This piece joins a folding drone arm to the left end of the front crossbeam. We need 20,000 a year.

Datum: the upright hinge pin, Ø10; x outboard, z forward.

- Beam: its end is at x = −60, and it rises outboard at 6° to x. Inside it is 50 high and 32 deep, with its rear inner face at z = 0. M6 screws cross it 59 mm in at ±17 height, 20.6 mm in at +17 and 16.8 mm in at −17. Antennas need M5 threads 30 mm in, at z = 16, above and below.
- Arm: swept 24° forward, centred 40 mm from the pin. Its Ø66 end face contains the pin's axis. Its eye is Ø26 and 46 high, and folds back 114°.
- Latch: M4 threads 6 and 28 mm behind that face, 30 mm above the arm's axis. Sensor: M3 threads 5.5 and 12.5 mm behind, 19 mm toward the pin.
- A 12 mm cable enters from behind and leaves into the arm.

Load: 264 N upward, 708 mm along the arm. Outdoors, with fertiliser.

The arm sits ahead of the beam, so its lift twists the joint as well as bending it. The cable needs a way in from behind and out at the arm, which leaves a box open on two sides, and such a box twists easily. Two crossed ribs, 4 mm thick, brace it and leave bays for the cable.

At 20,000 a year I die cast it in A380. The box opens toward the tool, with draft inside. Its top and bottom, with the ears, must end up flat for the latch and the pin. Cast flat, they would have no draft over up to 53 mm, and would drag in the die. So they are cast with 1° each way from the parting at z = 0, where each has 1.2 mm to spare, and are then milled flat to 60 mm high.

A spigot 67 mm long fills the beam's end. It is 49.4 × 31.6 mm, so epoxy beds it in the hollow. It is cored to 2.5 mm walls, with solid blocks left at the screws.

The fork's ears are 6.9 mm thick. The moment is 264 × 0.708 = 187 N m; over 53 mm between the ears it gives 3.5 kN each, or 51 MPa on the pin's hole. The slot is milled to 46.2 mm for the 46 mm eye, and the pin's hole is reamed through both ears.

CAD program (FreeCAD, mm):

```python
"""Front left socket."""

import math
import FreeCAD as App
import Part
from FreeCAD import Vector

SIDES = (-1, 1)
BEAM_D = 36
BEAM_WEB = 2
BEAM_Z = 572
BEAM_HALF = 190
BEAM_BOLT_RISE, BEAM_BOLT_IN = 17, 59
TRACK, SPLAY = 500, 6.5
PLUG_PLAY = 0.4
LEG_OUT = 13.5
ARM_SWEEP = 24
ARM_RISE = -6
PIN_D = 10
PIN_SIDE = 40
SOCKET_L, SOCKET_H, SOCKET_MOUTH, EAR_R = 60, 60, 73, 13
FORK_GAP = 46.2
FORK_BACK = 20
FORK_CORNER = 7
SPIGOT_L, SPIGOT_H, SPIGOT_D, SPIGOT_NECK = 67, 49.4, BEAM_D - 2 * BEAM_WEB - PLUG_PLAY, 7.8
CROSS_RIB = 4
RIB_CROSSING = -45
LATCH_SCREWS = (-28, -6)
SENSOR_Y = 19
SENSOR_SCREWS = (-5.5, -12.5)
GATE_FLAT = 0.12  # where a casting's gate is trimmed
MILL_STOCK = 1.2  # on the casting's top and bottom, at the parting
ANTENNA_X = 160
X, Y, Z = Vector(1, 0, 0), Vector(0, 1, 0), Vector(0, 0, 1)


def outline(points, z=0, inset=0):
    """A closed wire at height z, moved inward by inset; a third number is that corner's own radius."""
    if sum(a[0] * b[1] - a[1] * b[0] for a, b in zip(points, [*points[1:], points[0]])) < 0:
        points = points[::-1]
    corners = []
    for k, p in enumerate(points):
        at, radius = Vector(p[0], p[1], z), p[2] if len(p) > 2 else 0
        before, after = points[k - 1], points[(k + 1) % len(points)]
        a = (Vector(before[0], before[1], z) - at).normalize()
        b = (Vector(after[0], after[1], z) - at).normalize()
        half = a.getAngle(b) / 2
        middle = (a + b).normalize()
        turn = 1 if b.cross(a).z > 0 else -1
        at = at + middle * (turn * inset / math.sin(half))
        if radius:
            radius -= turn * inset
            reach = radius / math.tan(half)
            corners.append([at + a * reach, at + middle * (radius / math.sin(half) - radius), at + b * reach])
        else:
            corners.append([at])
    edges = []
    for here, after in zip(corners, [*corners[1:], corners[0]]):
        if len(here) > 1:
            edges.append(Part.Arc(*here).toShape())
        edges.append(Part.LineSegment(here[-1], after[0]).toShape())
    return Part.Wire(edges)


def rect(w, h, r=0, x=0, y=0):
    return [(x - w / 2, y - h / 2, r), (x + w / 2, y - h / 2, r), (x + w / 2, y + h / 2, r), (x - w / 2, y + h / 2, r)]


def lead_in(x, y, size=1):
    """Takes a chamfer off the square corner at x, y."""
    return [(x + size, y), (x, y + size), (x - size, y), (x, y - size)]


def pad(points, z0, z1, draft=0, on=App.Placement()):
    """Extrudes an outline from z0 to z1; draft narrows it toward z1."""
    if draft:
        inset = abs(z1 - z0) * math.tan(math.radians(draft))
        solid = Part.makeLoft([outline(points, z0), outline(points, z1, inset)], True, True)
    else:
        solid = Part.Face(outline(points, z0)).extrude(Vector(0, 0, z1 - z0))
    return solid.transformed(on.toMatrix())


def hole(at, along, d, depth, pitch=0):
    """A drilled hole; with a pitch it is blind, tapped to depth."""
    drilled = Part.makeCylinder(d / 2, depth + 1, at - along, along)
    if pitch:
        r, deep = (d - pitch) / 2, depth + 2 * pitch
        core = Part.makeCylinder(r, deep, at, along)
        tip = Part.makeCone(r, 0, 0.6 * r, at + along * deep, along)
        drilled = drilled.multiFuse([core, tip])
    return drilled


# sketches in (y, z) pulled to +x, and in (x, z) pulled to -y
ALONG_X = App.Placement(Vector(), App.Rotation(Vector(1, 1, 1), 120))
ALONG_Y = App.Placement(Vector(), App.Rotation(X, 90))

arm = App.Placement(Vector(), App.Rotation(Y, -ARM_SWEEP) * App.Rotation(X, -90)) * App.Placement(Vector(0, -PIN_SIDE, 0), App.Rotation())
beam = App.Placement(Vector(-SOCKET_L, 0, 0), App.Rotation(Z, -ARM_RISE))


def corner_bolts():
    """(x, z) from the beam's middle: two into the rail bracket, two with nuts."""
    splay = math.radians(SPLAY)
    rises = [BEAM_Z / math.cos(splay) + s * BEAM_BOLT_RISE for s in SIDES]
    outer = [(TRACK / 2 - LEG_OUT - up * math.sin(splay), up * math.cos(splay) - BEAM_Z) for up in rises]
    return outer + [(BEAM_HALF - BEAM_BOLT_IN, s * BEAM_BOLT_RISE) for s in SIDES]


def socket_holes():
    def tapped(x, y, *thread):
        return hole(arm.multVec(Vector(x, y, SOCKET_H / 2)), Vector(0, -1, 0), *thread)

    holes = [hole(Vector(0, SOCKET_H / 2, 0), Vector(0, -1, 0), PIN_D, SOCKET_H)]
    holes += [tapped(x, 0, 4, 8) for x in LATCH_SCREWS]
    holes += [tapped(x, SENSOR_Y, 3, 4.3, 0.5) for x in SENSOR_SCREWS]
    for s in SIDES:
        at = beam.multVec(Vector(ANTENNA_X - BEAM_HALF, s * SPIGOT_H / 2, BEAM_D / 2 - BEAM_WEB))
        holes.append(hole(at, beam.Rotation.multVec(Vector(0, -s, 0)), 5, SPIGOT_NECK + 1))
    return holes


def socket_shell(top, reach, r, draft, x0):
    """The socket's box along the arm, cut off at x0 from the beam's end."""
    lean = 150 * math.tan(math.radians(draft))
    box = pad([(-reach, -top, r), (150 - reach, -top - lean), (150 - reach, top + lean), (-reach, top, r)], -120, 20 if draft else 0, on=arm * ALONG_X)
    return box.common(pad(rect(120, 120, 0, x0 + 60), 0, 80, 1.5, beam))


def socket_room():
    """Four bays round the crossed ribs, which meet each wall squarely."""
    x, step = RIB_CROSSING, CROSS_RIB / math.sqrt(2)

    def whole(tip, *half):
        return [tip, *half, *[(a, -b, *r) for a, b, *r in half[::-1]]]

    bays = [whole((x + step, 0, 2), (x + 20, 20 - step, 3), (x + 20, 30), (40, 30)),
            whole((x - step, 0, 2), (x - step - 6, 6, 2), (x - 22, 6))]
    for s in SIDES:
        # the last corner's tiny radius widens with the draft
        bays.append([(x, s * step, 2), (x + 16, s * (16 + step), 2), (x + 16, s * 30), (x - 25, s * 30), (x - 25, s * 10), (x + step - 10, s * 10, 0.01)])
    shell = socket_shell(22, SOCKET_MOUTH - PIN_SIDE - 4, 16, 0.7, 3.5)
    return [pad(bay, 0, 80, 0.55).common(shell) for bay in bays]


reach, neck = SOCKET_MOUTH - PIN_SIDE, 39
rough, cast = SOCKET_H / 2 + 2, SOCKET_H / 2 + MILL_STOCK

p = socket_shell(rough, reach, 25, 0, 0)
ear = Part.makeCylinder(EAR_R, 2 * rough, Vector(0, -rough, 0), Y)
web = pad([(0, -EAR_R), (-32, -EAR_R, 20), (-53, 0), (0, 0)], -rough, rough, on=ALONG_Y)
p = p.multiFuse([ear, web]).removeSplitter()

# top and bottom have 1 degree of draft, each way from the parting at z = 0
p = p.common(pad([(-cast, 0), (0.35 - cast, -20), (cast - 0.35, -20), (cast, 0), (cast - 1.4, 80), (1.4 - cast, 80)], -80, 20, on=ALONG_X))
p = p.cut(pad(rect(2, 2 * rough, 0, EAR_R + 1 - GATE_FLAT), -5, 5))
p = p.cut(pad(rect(120, FORK_GAP + 0.2), -EAR_R - 1, 0, 0.55))

p = p.fuse(pad(rect(SPIGOT_L + 3, SPIGOT_H, 1, 1.5 - SPIGOT_L / 2), 0, SPIGOT_D, 0.7, beam)).removeSplitter()
p = p.cut(pad(lead_in(-SPIGOT_L, SPIGOT_D, 1.4), -SPIGOT_H / 2, SPIGOT_H / 2, on=beam * ALONG_Y))

hollow = pad(rect(SPIGOT_L - 3, SPIGOT_H - 5, 3, 1 - SPIGOT_L / 2), 0, SPIGOT_D - 2.5, 1.5, beam)
for s in SIDES:
    hollow = hollow.cut(pad(rect(neck, 10, 2, 2.5 - neck / 2, s * (SPIGOT_H / 2 - SPIGOT_NECK + 5)), SPIGOT_D - 1, 0, 1, beam))
for (x, z), wide in zip(corner_bolts(), (0, 0, 12, 12)):
    hollow = hollow.cut(pad(rect(13.5 + wide, 25.5, 6, x - BEAM_HALF - wide / 2, z + math.copysign(6, z)), SPIGOT_D - 1, 0, 1, beam))
p = p.cut(hollow)

for bay in socket_room():
    p = p.cut(bay)
for x, z in corner_bolts():
    bore = Part.makeCone(7.8 / 2 - SPIGOT_D * math.tan(math.radians(1)), 7.8 / 2, SPIGOT_D, Vector(x - BEAM_HALF, z, 0))
    p = p.cut(bore.transformed(beam.toMatrix()))

# mills top and bottom flat, and stops short of the spigot's low end
for s in SIDES:
    p = p.cut(pad(rect(90, 10, 0, -25, s * (SOCKET_H / 2 + 5)), -EAR_R - 1, 70))
p = p.cut(pad(rect(60, FORK_GAP, FORK_CORNER, 30 - FORK_BACK), -EAR_R - 1, EAR_R + 1))
for drilled in socket_holes():
    p = p.cut(drilled)

result = p.removeSplitter()
Part.show(result)
```
